Wanted, 300 a year: the part that closes the front of a press unit's servo motor and centres bearing and resolver there. Measured forward from the motor case's face, the stator stands out 2.5 mm at 38.96 mm diameter and its winding reaches 7.5 mm; a 5 x 16 x 5 mm bearing lies at 8.5 to 13.5 mm, then a wave washer of 15.6 x 12.8 mm that needs 0.9 mm and pushes with 20 N, then a resolver 20 mm across at 16 to 32 mm, while a cap of 41.5 mm bore butts at 15 mm. Three M2.5 screws arrive through the case on a 36 mm circle at 45°, 165° and 285°; at the front, on a 27 mm circle, M2.5 screws hold the cap at 160° and 340°, the resolver's clamp at 90° and 270° and an earth tag at 45°, and the phase leads pass at 135°.

The shield puts the rotor's front bearing on the stator's axis. Its 39 mm register, which fits over the stator, and the 16 mm bearing seat are therefore turned in one chucking. The register's bore is 8.5 mm deep, 1 mm clear of the winding.

A 1.6 mm lip of 12 mm bore backs the wave washer and keeps it off the resolver. The front face lies at 31.5 mm, so the resolver stands 0.5 mm proud and its clamp bears on it, not on the shield.

The front boss is 34 mm across. That puts the 27 mm screw circle midway between boss and resolver bore, with 2.25 mm of metal on both sides of each M2.5 thread. A 4 mm hole takes the leads. The cap is centred on a step of 41.46 mm, 3 mm long.

It is 6061 aluminium, anodised. Seats, threads and the earth tag's face are masked, as anodising would alter the fits and insulate the tag.

The model, in build123d:

```python
"""End shield. Its boss holds the resolver, the earth tag and the cap's screws.

The origin is on the axis, in the shield's front face, and y points to the rear: the motor case's face is at y = 31.5.
Angles run anticlockwise from the right, seen from the front. Names that end in _Y count from the press unit's mounting face.
"""

import functools
import math
from build123d import *

FRONT = (0, -1, 0)
REAR = (0, 1, 0)
RIGHT = (1, 0, 0)
RUNNING = 0.04
MILLED_EDGE = 0.3
PITCH = {2.5: 0.45, 3: 0.5, 4: 0.7, 5: 0.8, 6: 1}
FLANGE_T = 10
BODY_L = 380
BODY_Y = FLANGE_T
CASE_Y = BODY_Y + BODY_L
PLATE_T = 6
PLATE_Y = CASE_Y - PLATE_T
REDUCER_L = 90
REDUCER_Y = PLATE_Y - REDUCER_L
MOTOR_CASE_L = 35
SHIELD_D = 43
SHIELD_L = 15
MOTOR_Y = REDUCER_Y - MOTOR_CASE_L
SHIELD_PCD = 36
SHIELD_TAP = 6
SHIELD_ROOM = 6
SHIELD_LIP = 1.6
SHIELD_LIP_BORE = 12
CAP_BORE = 41.5
CAP_REGISTER = 3
BOSS_D, BOSS_PCD, BOSS_TAP, LEAD_WAY = 34, 27, 10, 4
STATOR_D = 39
FIRST_TOOTH = 45
STATOR_Y = MOTOR_Y - 2.5  # it stands out of the case and centres the end shield
SHIELD_BEARING = (5, 16, 5)
SHIELD_BEARING_Y = STATOR_Y - SHIELD_ROOM - SHIELD_BEARING[2]
SHIELD_WAVE_H = 0.9
SHIELD_WAVE_Y = SHIELD_BEARING_Y - SHIELD_WAVE_H
RESOLVER_D = 20
RESOLVER_L = 16
RESOLVER_Y = SHIELD_WAVE_Y - SHIELD_LIP - RESOLVER_L
SHIELD_Y = RESOLVER_Y + 0.5  # the clamp bears on the resolver, once that is turned to the magnets


def facing(point, way, x_dir=None):
    """The place at point whose z axis points that way."""
    return Location(Plane(origin=point, z_dir=way, x_dir=x_dir or (REAR if abs(way[0]) == 1 else RIGHT)))


def on_circle(d, angles):
    return [(d / 2 * math.cos(math.radians(a)), d / 2 * math.sin(math.radians(a))) for a in angles]


def on_face(points, y, way, z=0):
    """Places for holes or screws in a face across the axis that looks that way."""
    return [facing((u, y, z + v), way) for u, v in points]


SHIELD_SCREWS = on_circle(SHIELD_PCD, range(FIRST_TOOTH, 360, 120))
CAP_SCREWS, CLAMP_SCREWS = on_circle(BOSS_PCD, (340, 160)), on_circle(BOSS_PCD, (90, 270))
EARTH_SCREW, LEAD_HOLE = on_circle(BOSS_PCD, (45, 135))


def section(outside, inside=(), start=0, edge=0.4, axis=Axis.Y):
    """Half section of a turned piece. Steps are (diameter, where it ends[, chamfer]); every outer corner is chamfered."""

    def run(steps):
        points, at = [], start
        for d, to, *chamfered in steps:
            points += [(d / 2, along, chamfered[0] if chamfered else edge) for along in (at, to)]
            at = to
        return points

    outline = run(outside) + run(inside or [(0, outside[-1][1])])[::-1]
    points = []
    for k, (r, along, size) in enumerate(outline):
        here = Vector(r, along)
        come, go = here - Vector(outline[k - 1][:2]), Vector(outline[(k + 1) % len(outline)][:2]) - here
        size = min(size, round(0.4 * min(come.length, go.length), 1))
        if r and size and come.cross(go).Z > 0:
            points += [here - come.normalized() * size, here + go.normalized() * size]
        else:
            points.append(here)
    with BuildSketch(Plane.XY if axis == Axis.Y else Plane.XZ) as half:
        Polygon(*[(p.X, p.Y) for p in points], align=None)
    return half.sketch


@functools.cache
def hole(*steps, point=False, mouth=0):
    """What drills take out below z = 0. Steps are (diameter, depth)."""
    outline, top = [(0, 0)], 0
    for d, depth in steps:
        outline += [(d / 2, -top), (d / 2, -depth)]
        top = depth
    if mouth:
        outline[1:2] = [(steps[0][0] / 2 + mouth, 0), (steps[0][0] / 2, -mouth)]
    with BuildPart() as cutter:
        with BuildSketch(Plane.XZ):
            Polygon(*outline, (0, -top - 0.3 * d * point), align=None)
        revolve(axis=Axis.Z)
    return cutter.part


def tapped(d, depth):
    return hole((d, depth), (d - PITCH[d], depth + 3 * PITCH[d]), point=True)


end, floor = MOTOR_Y - SHIELD_Y, STATOR_Y - SHIELD_ROOM - SHIELD_Y
outside = [(BOSS_D, end - SHIELD_L - CAP_REGISTER), (CAP_BORE - RUNNING, end - SHIELD_L), (SHIELD_D, end)]
inside = [(RESOLVER_D, RESOLVER_Y + RESOLVER_L - SHIELD_Y), (SHIELD_LIP_BORE, SHIELD_WAVE_Y - SHIELD_Y), (SHIELD_BEARING[1], floor), (STATOR_D, end)]
with BuildPart() as shield:
    revolve(section(outside, inside), Axis.Y)
    with Locations(*on_face(SHIELD_SCREWS, floor, REAR)):
        add(tapped(2.5, SHIELD_TAP), mode=Mode.SUBTRACT)
    with Locations(*on_face([*CAP_SCREWS, *CLAMP_SCREWS, EARTH_SCREW], 0, FRONT)):
        add(tapped(2.5, BOSS_TAP), mode=Mode.SUBTRACT)
    with Locations(*on_face([LEAD_HOLE], 0, FRONT)):
        add(hole((LEAD_WAY, floor), mouth=MILLED_EDGE), mode=Mode.SUBTRACT)

result = shield.part
```
